Please design the pivot for a small lever that swings 30 degrees under the ceiling of a lamp housing. The lever hangs below a boss with an M4 thread, full for 8.5 mm. It is 2.28 mm sheet plus about 0.05 mm of paint, and its pivot hole is 6.2 mm.

A DIN 137 wave washer for M6, 12 mm across, lies below the lever and presses it up against the boss. It should work at about 0.7 mm height, so that the lever stays where it is left and moves with some 4 N at 26 mm from the pivot. The setting must not depend on how hard the fitter tightens.

Below the boss face there are 14 mm of free height. The pivot is fitted from below with a screwdriver and secured with thread lock. Yearly need: 2,500.

Tightening must not change the drag, so this is a shoulder screw: the shoulder bottoms on the boss and its length alone sets the washer's height. Lever and paint take 2.33 mm and the washer 0.72 mm, which makes the shoulder 3.05 mm long. Its 6 mm diameter leaves 0.2 mm of play in the lever's hole.

The head is 12 mm across, so it supports the whole washer. It is 2.35 mm thick, and the whole screw hangs 5.4 mm below the boss, well inside the room. A slot 0.8 mm wide and deep takes the screwdriver.

The M4 part reaches 7 mm in. Next to the shoulder it is relieved to 3 mm over 1.3 mm, so the threading tool runs out and the shoulder seats flat. I turn it from 303 stainless steel, which cuts freely and needs no plating.

The part in CadQuery (millimetres):

```python
"""Lever screw, drawn head up: z = 0 is the boss face, and +z points down once it is fitted."""

import cadquery as cq

EDGE = 0.3
# (diameter, height) up the outside, with its square ends chamfered
LEVER_SCREW = [
    (4 - 2 * EDGE, -7), (4, -7 + EDGE), (4, -1.3), (3, -1.3), (3, 0), (6, 0),
    (6, 3.05), (12, 3.05), (12, 5.4 - EDGE), (12 - 2 * EDGE, 5.4),
]
TICK_W = 0.794

top = LEVER_SCREW[-1][1]

screw = (
    cq.Workplane("XZ")
    .polyline([(0, LEVER_SCREW[0][1]), *[(d / 2, z) for d, z in LEVER_SCREW], (0, top)])
    .close()
    .revolve(360, (0, 0, 0), (0, 1, 0))
)

slot = cq.Workplane("XY", origin=(0, 0, top - 0.8)).box(14, TICK_W, 0.8, centered=(True, True, False))

result = screw.cut(slot)
```
